- What it does: one of two upright walls of the cross beam that takes the thrust of a grab's closing cylinders.
- Datum: middle of the beam's top, where it is welded under a floor plate.
- The beam runs between two leg plates with facing sides at ±400. A sole plate, welded between its two walls from 318 to 338 below the top, closes it underneath.
- A cylinder bracket is welded to the outer face, as two plates centred at ±51.5. Inside the beam, cross plates stand behind them and take the sideways thrust.
- Load on this wall: up to 88 kN upward or 109 kN downward, shared by the two bracket plates. The legs hold the ends.
- The bracket's root reaches from 15 to 335 below the top.
- A camera holder and a lamp holder are screwed to the outer face with M8: at x −340 and −230, and at 295 and 375, each 110 and 240 below the top.
- Works in seawater; four a year.

Bending sets the size. With 54.5 kN at each bracket plate and 348.5 mm from there to the leg, the moment is 19.0 kN m. A plate 20 × 350 has a section modulus of 408,000 mm³, so it sees 47 MPa without counting floor or sole. The 350 depth also covers the bracket's root with 15 mm to spare at each end for the weld.

A plain rectangle of S355, 800 × 350 × 20, is enough: laser cut, welded between the legs and painted. There are no lightening holes, because they would save little and weaken the middle.

Eight M8 holes are tapped straight through. 20 mm gives ample thread, so the holders need no nuts inside the closed beam. They are tapped after welding, which keeps spatter out of them.

The part in CadQuery (millimetres):

```python
"""Beam web. The origin is the middle of its lower edge, on the inner face: Y runs up to the beam's top at 350, Z outward."""

import cadquery as cq

BAY_W = 1140
BAY_Z = 1080
LEG_T = 25
FLANGE_W = 25
LEG_GAP = 70
BOSS_L = LEG_T + FLANGE_W
GAP_X = BAY_W / 2 - BOSS_L - LEG_GAP / 2
BEAM_X = GAP_X - LEG_GAP / 2 - BOSS_L
BEAM_T = 20
BEAM_H = 350
CAMERA_X = -285
CAMERA_SADDLE = (90, 128, 55, 25)
LAMP_X = 335
LAMP_SADDLE = (60, 98, 40, 25)
SADDLE_BOLT_IN = 9
CRADLE_Z = 905
CRADLE_PITCH = 130


def saddle_bolts(saddle):
    return [k * (saddle[1] / 2 - SADDLE_BOLT_IN) for k in (-1, 1)]


WEB_BOLTS = [(x + out, CRADLE_Z + k * CRADLE_PITCH / 2 - BAY_Z + BEAM_H) for x, saddle in ((CAMERA_X, CAMERA_SADDLE), (LAMP_X, LAMP_SADDLE)) for k in (-1, 1) for out in saddle_bolts(saddle)]

web = (
    cq.Workplane("XY")
    .box(2 * BEAM_X, BEAM_H, BEAM_T, centered=(True, False, False))
    .faces(">Z")
    .workplane(origin=(0, 0, 0))
    .pushPoints(WEB_BOLTS)
    .hole(8)
)

result = web
```
